Four ribs carry a drone's slung load from the middle of its hub to the rim. Please design the rib; 200 are needed a year.

It stands between two 3 mm plates, 63.5 mm apart, on a radial line. All distances count from the hub's centre. The load of 100 kg hangs on a plate that is screwed up with one M5 per rib at 110 mm, so each rib carries 250 N. At two of the four ribs, which are all alike, a landing-gear bracket is screwed on from below with M5 at 404 and 436 mm. The lower plate also has 4.2 mm holes at 205 and 305 mm. The removable upper plate takes M4 screws from above at 152, 260 and 370 mm.

Cable lugs reach out to 87 mm, and the rim's flanges begin at 448 mm. At 110 mm a 12 mm pillar stands 19 mm to one side of the line; on the other side, a fuse block begins 14 mm from the line. Leads up to 4 mm thick must cross the rib at about 210 and 270 mm.

Over 335 mm, 250 N makes 84 N m at most. A channel as high as the gap carries that easily: in 1.52 mm sheet with 22 mm flanges it has about 2,750 mm³ of section modulus even through a window, so the stress stays near 31 MPa. I laser-cut and bend it from 5052-H32.

It runs from 95 to 445 mm, between the lugs and the rim. The web's face lies 12 mm off the bolt line, 1 mm clear of the pillar, and the flanges end 10 mm beyond the line, 4 mm short of the fuse block.

Five 34 mm windows lighten the web; those at 210 and 270 mm let the leads cross. The screws come from outside a closed box, so the flanges have holes for clinch nuts: three of 6.4 mm for M5 below and three of 5.4 mm for M4 above. Two 4.2 mm rivet holes fix the rib before the hub is closed.

CAD program (CadQuery, mm):

```python
"""Rib. Carries the load from the spreader out to the rim; x counts from the hub's centre."""

import cadquery as cq

GAP = 63.5
SHEET_T = 1.52
BEND_R = 1.6
FLOOR, ROOF = -GAP / 2, GAP / 2
RIVET_HOLE, CLINCH_HOLE = 4.2, {3: 4.2, 4: 5.4, 5: 6.4}
RIB_FROM, RIB_TO, RIB_WEB, RIB_FLANGE = 95, 445, -12, 22
RIB_TOP_R, RIB_RIVET_R, RIB_WINDOW_R, RIB_WINDOW_D = (152, 260, 370), (205, 305), (150, 210, 270, 330, 390), 34
SPREADER_BOLT_R, STAY_R, STAY_BOLT = 110, 420, 16
RIB_BOTTOM_R = (SPREADER_BOLT_R, STAY_R - STAY_BOLT, STAY_R + STAY_BOLT)


def holes(face, spots, d, depth):
    """Holes that go down from a plane."""
    return face.pushPoints(spots).circle(d / 2).extrude(-depth)


def level(z):
    return cq.Workplane("XY", origin=(0, 0, z))


def block(web, width, height, radius):
    """A bar along the rib, rounded along its two edges at the web."""
    return (
        cq.Workplane("YZ", origin=(RIB_FROM, web + width / 2, 0))
        .rect(width, height)
        .extrude(RIB_TO - RIB_FROM)
        .edges("|X and <Y")
        .fillet(radius)
    )


def channel(web, flange):
    """A bent channel as high as the hub's gap: the web's outer face lies at web, the flanges reach to web + flange."""
    outside = block(web, flange, GAP, BEND_R + SHEET_T)
    inside = block(web + SHEET_T, flange - SHEET_T, GAP - 2 * SHEET_T, BEND_R)
    return outside.cut(inside)


rib = (
    channel(RIB_WEB, RIB_FLANGE)
    .cut(holes(level(ROOF), [(r, 0) for r in RIB_TOP_R], CLINCH_HOLE[4], SHEET_T))
    .cut(holes(level(FLOOR + SHEET_T), [(r, 0) for r in RIB_BOTTOM_R], CLINCH_HOLE[5], SHEET_T))
    .cut(holes(level(FLOOR + SHEET_T), [(r, 0) for r in RIB_RIVET_R], RIVET_HOLE, SHEET_T))
    .cut(holes(cq.Workplane("XZ", origin=(0, RIB_WEB, 0)), [(r, 0) for r in RIB_WINDOW_R], RIB_WINDOW_D, SHEET_T))
)

result = rib
```
